A lever 5.5 mm thick, with a 9.2 mm bore, must swing freely on this axle while the axle itself is fixed to a mounting plate. Behind the lever come a spacer, 9 mm long and 12 mm across, and the plate's 3 mm crown, both with 7.7 mm holes. The crown's hollow is 8 mm deep with a flat 16 mm across, and opens onto wood that the axle may not touch. The lever pushes sideways with 720 N, 12 mm out from the crown, and adds 13 N m of tilt. It works without grease in an unheated attic, at 50,000 a year.

One piece has to clamp the spacer and plate yet leave the lever loose, so it is a shoulder rivet. The shoulder is 9 mm across and 5.7 mm long, which gives the lever 0.2 mm of play on the diameter and along the axis.

A 7.5 mm shank runs through the 12 mm of spacer and crown. Its tail is spun to 11 × 2.5 mm and ends 5.5 mm from the wood. The shank alone would see about 520 MPa from 21.6 N m, taking push and tilt as bending it the same way; with the clamped spacer sharing, I estimate 270 MPa, to be tested. Cold-worked C10C yields at roughly 300 MPa, so little is in hand, and the test must come before the rivet is ordered in quantity.

The 13.5 mm head overlaps the lever's bore by about 2 mm all round. It has a shallow dish with a centre boss.

C10C heads cold and spins well. The rivet is phosphated, which protects less than zinc would.

The part in CadQuery (millimetres):

```python
"""Pivot rivet."""

import cadquery as cq

bar_t = 5.5
plate_t = 3
spacer_l = 9
end_play = 0.2  # along a shoulder, whose length is held to 0.05 either way
neck_r = 0.2
rivet_edge_r = 0.5
pivot_head_d = 13.5
pivot_head_h = 2.5
pivot_dish_d = 10
pivot_dish_h = 0.2
pivot_boss_d = 4
pivot_shoulder_d = 9
pivot_shank_d = 7.5
pivot_tail_d = 11
pivot_tail_h = 2.5
shoulder_l = bar_t + end_play


def stem(shoulder_d, shank_d, grip, tail_d, tail_h):
    """A rivet below its head: shoulder, shank and spun tail."""
    tail = (
        cq.Workplane("XY", origin=(0, 0, -shoulder_l - grip))
        .circle(tail_d / 2)
        .extrude(-tail_h)
        .faces("<Z")
        .edges()
        .fillet(tail_h / 2)
    )
    shank = cq.Workplane("XY").circle(shank_d / 2).extrude(-shoulder_l - grip)
    shoulder = cq.Workplane("XY").circle(shoulder_d / 2).extrude(-shoulder_l)
    return tail.union(shank).union(shoulder)


def neck(rivet):
    return (
        rivet.edges()
        .filter(lambda e: abs(e.Center().z) < 1e-5)
        .sort(lambda e: e.Length())[0]
    )


rivet = (
    cq.Workplane("XY")
    .circle(pivot_head_d / 2)
    .extrude(pivot_head_h)
    .faces(">Z")
    .edges()
    .fillet(rivet_edge_r)
)
dish = (
    cq.Workplane("XY", origin=(0, 0, pivot_head_h))
    .circle(pivot_dish_d / 2)
    .circle(pivot_boss_d / 2)
    .extrude(-pivot_dish_h)
)
rivet = rivet.cut(dish).union(
    stem(pivot_shoulder_d, pivot_shank_d, spacer_l + plate_t, pivot_tail_d, pivot_tail_h)
)

result = neck(rivet).fillet(neck_r)
```
